Background: the roll actuator in a robot's hand lies in an open cradle and needs a cover against knocks and dirt.

Datum: wrist axis, x toward the gripper, z sideways.

- Cradle: 40 wide, from x = −15 to 45, with a flat top on two walls, x = −15 to −8 and 37 to 45
- M2.5 threads in the walls at x = −11.5 and 41, z = ±16.5, 5 mm deep
- The actuator's top lies 4 mm below the walls.
- Between the walls the cradle is open at both sides, 45 long and 36 deep; the actuator, 36 in diameter, lies 2 mm inside them.
- A plastic cover stands against the cradle's back face at x = −15 and rises past its top.
- The arm can press the hand against an obstacle with 125 N.
- Removable for service; 20 a year

The worst case is 125 N in the middle of the lid. The screws are 52.5 mm apart, so the sheet bends with 125 × 52.5 / 4 = 1,640 N mm. Across 40 mm of 1.5 mm sheet, leaving out the stiffness of its flaps, that is about 110 MPa and half a millimetre of sag, well short of the 4 mm to the actuator. 5052-H32 bears that, so the sheet needs no ribs or folded edges to carry the load.

A flat lid would shut only the top: dirt and knocks would still reach the actuator through both open sides, 45 × 36 mm each. So a flap folds down at each side between the walls, 44 long and 35 deep, flush with the cradle's side and with its lower corners rounded to 5 mm, clear of the cradle's own. That leaves 0.5 mm to the actuator, so a hard knock from the side can still press the flap against its case, but doesn't strike it directly. Fine dust can still pass round the flap, through 0.5 mm at its ends and about 1 mm below it.

I cut it by laser and fold the flaps with a gooseneck punch, which leaves room for the first while the second is bent. A notch 1 mm wide at each end of a fold keeps the sheet from tearing there. The top is 59.7 × 40, with 2 mm corners. It stops 0.3 mm short of the cradle's back face, so it never pushes the plastic cover off its seat; the front and sides end flush.

Four 2.9 holes take M2.5 screws into the walls. With both walls screwed to it, the lid also ties them together at the top.

The part in build123d (millimetres):

```python
"""Hand lid."""

from functools import cache
from build123d import *

HAND_RISE = 34
HAND_BACK = (-15, -8)
HAND_FRONT = (37, 45)
HAND_HALF = 20
CLEAR = {2: 2.4, 2.5: 2.9, 3: 3.4, 4: 4.5, 5: 5.5, 6: 6.6}
DOWN = (0, 0, -1)
ADD = Mode.ADD
CUT = Mode.SUBTRACT


def seats(points, out):
    return [Plane(point, z_dir=out).location for point in points]


def outline(points, plane=Plane.XY, radius=0):
    """A polygon of (x, y) or (x, y, corner radius)."""
    with BuildSketch(plane) as sketch:
        Polygon(*[point[:2] for point in points], align=None)
        for x, y, *own in points:
            if r := own[0] if own else radius:
                fillet(sketch.vertices().sort_by_distance((x, y, 0))[0], r)
    return sketch.sketch


def slab(points, low, high, radius=0, mode=ADD, plane=Plane.XY):
    extrude(outline(points, plane.offset(low), radius), high - low, dir=plane.z_dir, mode=mode)


def block(x, y, z, radius=0, mode=ADD):
    slab([(x[0], y[0]), (x[1], y[0]), (x[1], y[1]), (x[0], y[1])], *z, radius, mode)


def holes(points, out, d, depth):
    """Holes into the face that looks toward out."""
    with Locations(*seats(points, out)):
        Cylinder(d / 2, depth, align=(Align.CENTER, Align.CENTER, Align.MAX), mode=CUT)


HAND_TOP = -HAND_RISE - 22
FLAP_X, FLAP_DROP = (HAND_BACK[1] + 0.5, HAND_FRONT[0] - 0.5), 35  # clear of the cradle's walls and bed
HAND_LID_SCREWS = [(sum(wall) / 2, HAND_TOP, s * 16.5) for wall in (HAND_BACK, HAND_FRONT) for s in (1, -1)]


@cache
def make_hand_lid():
    """Covers the twist actuator, with a flap folded down at each side; drawn with its top lying flat."""
    t, half = 1.5, HAND_HALF
    with BuildPart() as part:
        block((HAND_BACK[0] + 0.3, HAND_FRONT[1]), (-half, half), (0, t), 2)
        for s in (1, -1):  # room for the fold, and a notch at each end of it
            block((FLAP_X[0] - 1, FLAP_X[1] + 1), sorted((s * (half - 3.5), s * (half + 1))), (0, t), mode=CUT)
        slab([(-half, -FLAP_DROP), (-half, t, 2 * t), (half, t, 2 * t), (half, -FLAP_DROP),
              (half - t, -FLAP_DROP), (half - t, 0, t), (t - half, 0, t), (t - half, -FLAP_DROP)], *FLAP_X, plane=Plane.YZ)
        fillet(part.edges().filter_by(Axis.Y).sort_by(Axis.Z)[:4], 5)  # the flaps' lower corners
        holes([(x, z, 0) for x, _, z in HAND_LID_SCREWS], DOWN, CLEAR[2.5], t)
    return part.part


result = make_hand_lid()
```
